Front door of the truck compartment in a 12 kV panel, 300 a year. It stays shut while the truck is cranked in. Datum: panel middle (x), frame front (y), floor (z).

- Opening to cover: x ±328, z 570 to 1555. Neighbouring doors end at z 476 and start at z 1608
- The truck's screw stands out to y −5. Seals on the frame are 3 mm thick
- Hinges on the left edge at x −365, z 624, 1070 and 1516: M5 pairs 16 mm apart, at y −13
- Three 22 mm locks at x 355, z 620, 1068 and 1516
- Door stop inside at x 355, z 1471, which also presses the door's switch: two M4 screws, 25 mm apart in height
- Crank, 28 mm thick, at x 0, z 616; emergency screwdriver at x −32. A bezel there has M3 screws 84 × 54 mm apart
- Diagram plate centred at z 1431: M3, 112 × 184 mm apart
- View of the truck through a 320 × 200 × 5 mm glass pane fixed inside, centred at z 1169
- Arc pressure 2 kPa, until a roof flap opens
- Spot-welded inside: two stiffeners, 660 mm long, across the door at z 999 and 1339, which take the arc's pressure to the side edges; and a striker at x −85, z 619 to 663, for the truck's catch, which holds the door shut
- Enclosure IP40

The door is a pan, 750 × 1032 mm, laser-cut and folded from 2 mm DC01 and powder-coated. It overlaps the opening on all sides. Its 28 mm flanges put the face at y −30, which leaves 23 mm between the sheet and the end of the screw. They stop 2 mm short of the frame and so press the 3 mm seals by 1 mm. Folding alone leaves a hole of 2 × 2 mm in each corner of the pan, where the bends end. A 1 mm wire can enter there, and the door would miss IP40: so the four corners are welded shut, over the full 28 mm of the flanges, and ground flush before coating.

At 2 kPa the door is pushed out with 0.002 × 750 × 1032 ≈ 1550 N. Three hinges and three locks share that, about 260 N each on average. The side edges bend between them, so the middle hinge and the middle lock take more, about 400 N each.

In front of the glass the sheet is not cut away but pierced with 81 hexagons, 19 mm across flats, in seven staggered rows. One can see the truck through them, and the webs, 5 mm or wider, back the pane when an arc presses it outward. With one large opening, the glass would have to span it alone.

The crank port is 30 mm, 1 mm clear all round, and the screwdriver hole 8 mm. The diagram plate's holes are tapped M3 in the sheet.

CAD program (CadQuery, mm):

```python
"""Truck door. x runs from the panel's middle, y rearward from the door's face (y -30 in the brief), z up from its lower edge (z 556 in the brief)."""

from math import cos, radians
import cadquery as cq

T = 2
BEND = 2 * T
DOOR_X = (-365, 385)
DOOR_Y = -30
DOOR_GAP = 2
DOOR_Z = (556, 1588)
HINGE_Z = (624, 1070, 1516)
LOCK_Z = (620, 1068, 1516)
HINGE_Y = -24
LOCK_X = 355
LOCK_THREAD = 22
STOP_Z = 1471
STOP_PITCH = 25
GRILLE_Z = 1169
GRILLE_PITCH, GRILLE_FLATS, GRILLE_COLUMNS, GRILLE_ROWS = 24, 19, 12, 7
PORT = (102, 72)
PORT_D = 30
MIMIC, MIMIC_Z = (126, 200), 1431
SCREW_Z = 616
RELEASE_X = -32
RELEASE_D = 8
CLEAR = {3: 3.4, 4: 4.5, 5: 5.5}

WIDTH = DOOR_X[1] - DOOR_X[0]
HEIGHT = DOOR_Z[1] - DOOR_Z[0]
DEPTH = -DOOR_Y - DOOR_GAP


def about(middle, size):
    return middle - size / 2, middle + size / 2


def block(inset):
    """A block that lies so far inside the pan's outer faces, its front edges rounded as the bends are."""
    return (
        cq.Workplane("XY", origin=(DOOR_X[0] + inset, inset, inset))
        .box(WIDTH - 2 * inset, DEPTH, HEIGHT - 2 * inset, centered=False)
        .edges("<Y")
        .fillet(BEND - inset)
    )


def front_holes(points, d):
    """Holes through the front sheet; the points are (z, x), with z from the floor."""
    places = [(z - DOOR_Z[0], x) for z, x in points]
    return cq.Workplane("ZX").pushPoints(places).circle(d / 2).extrude(T)


# A folded pan, whose corners are welded shut and ground flush for IP40
door = block(0).cut(block(T))

# Hinges, locks and stops
knuckle_screws = [(HINGE_Y + 11 - DOOR_Y, z - DOOR_Z[0] + dz) for z in HINGE_Z for dz in (-8, 8)]
door = door.cut(
    cq.Workplane("YZ", origin=(DOOR_X[0], 0, 0))
    .pushPoints(knuckle_screws)
    .circle(CLEAR[5] / 2)
    .extrude(T)
)
door = door.cut(front_holes([(z, LOCK_X) for z in LOCK_Z], LOCK_THREAD + 0.4))
door = door.cut(front_holes([(z, LOCK_X) for z in about(STOP_Z, STOP_PITCH)], CLEAR[4]))

# Grille
lowest = GRILLE_Z - DOOR_Z[0] - GRILLE_PITCH * (GRILLE_ROWS - 1) / 2
counts = [GRILLE_COLUMNS - r % 2 for r in range(GRILLE_ROWS)]
holes = [
    (lowest + GRILLE_PITCH * r, GRILLE_PITCH * (k - (n - 1) / 2))
    for r, n in enumerate(counts)
    for k in range(n)
]
door = door.cut(
    cq.Workplane("ZX")
    .pushPoints(holes)
    .polygon(6, GRILLE_FLATS / cos(radians(30)))
    .extrude(T)
)

# Port, release and mimic
port_screws = [(z, x) for x in about(0, PORT[0] - 18) for z in about(SCREW_Z, PORT[1] - 18)]
mimic_screws = [(z, x) for x in about(0, MIMIC[0] - 14) for z in about(MIMIC_Z, MIMIC[1] - 16)]
door = door.cut(front_holes([(SCREW_Z, 0)], PORT_D))
door = door.cut(front_holes([(SCREW_Z, RELEASE_X)], RELEASE_D))
door = door.cut(front_holes(port_screws, CLEAR[3]))
door = door.cut(front_holes(mimic_screws, 3))

result = door
```
